Two square tubes tie the feet of a machine's columns together. Please design the end piece that joins a tube to the column, so that the tube can be taken off for transport. The pad on the column will be drawn to match yours.

The tube is 100 × 100 × 6 mm, with 12 mm outer corners. Its centre is the datum: the sole plate's top lies 110 mm below it, and the column's nearest side edge 95 mm beside it. Cables run through the tube into the column and need a clear way of 60 mm on the centre.

The joint sees up to 7.8 kN m of bending in the vertical plane. Shims go between the faces, so keep them flat. Four per machine, 80 a year, on an oily workshop floor.

A plate welded to the tube and screwed at its four corners does this. S235, laser-cut, 180 mm square, fits beside the column's edge with 5 mm to spare.

The 17.5 mm holes take M16 screws on a 132 mm square. There the heads sit off the tube's rounded corners, with about 15 mm for weld and key. Bending loads the upper or lower pair with 7.8 / 0.132 = 59 kN, or 30 kN a screw.

That force acts 16 mm outside the tube's face and bends the plate with 0.95 kN m. At 20 mm thick, the modulus is 180 × 20² / 6 = 12,000 mm³ and the stress 79 MPa. A 12 mm plate would reach about 220 MPa, close to yield.

A 60 mm hole in the middle passes the cables. The holes are drilled in a jig, so that every flange fits every pad.

The part in build123d (millimetres):

```python
"""Beam flange."""

from build123d import *

CLEAR = {4: 4.5, 5: 5.5, 6: 6.6, 8: 9, 10: 11, 12: 13.5, 16: 17.5, 20: 22}  # ISO 273 medium


def grid(xs, ys):
    return [(x, y) for x in xs for y in ys]


PAD = 180
FLANGE_T = 20
PAD_BORE = 60
PAD_HOLES = grid((-66, 66), (-66, 66))


def drilled(points, d):
    with Locations(*points):
        Hole(d / 2)


t = FLANGE_T
hole = CLEAR[16]

with BuildPart() as part:
    with BuildSketch():
        RectangleRounded(PAD, PAD, 3)
        Circle(PAD_BORE / 2, mode=Mode.SUBTRACT)  # cable way
    extrude(amount=t)
    drilled(PAD_HOLES, hole)

result = part.part
```
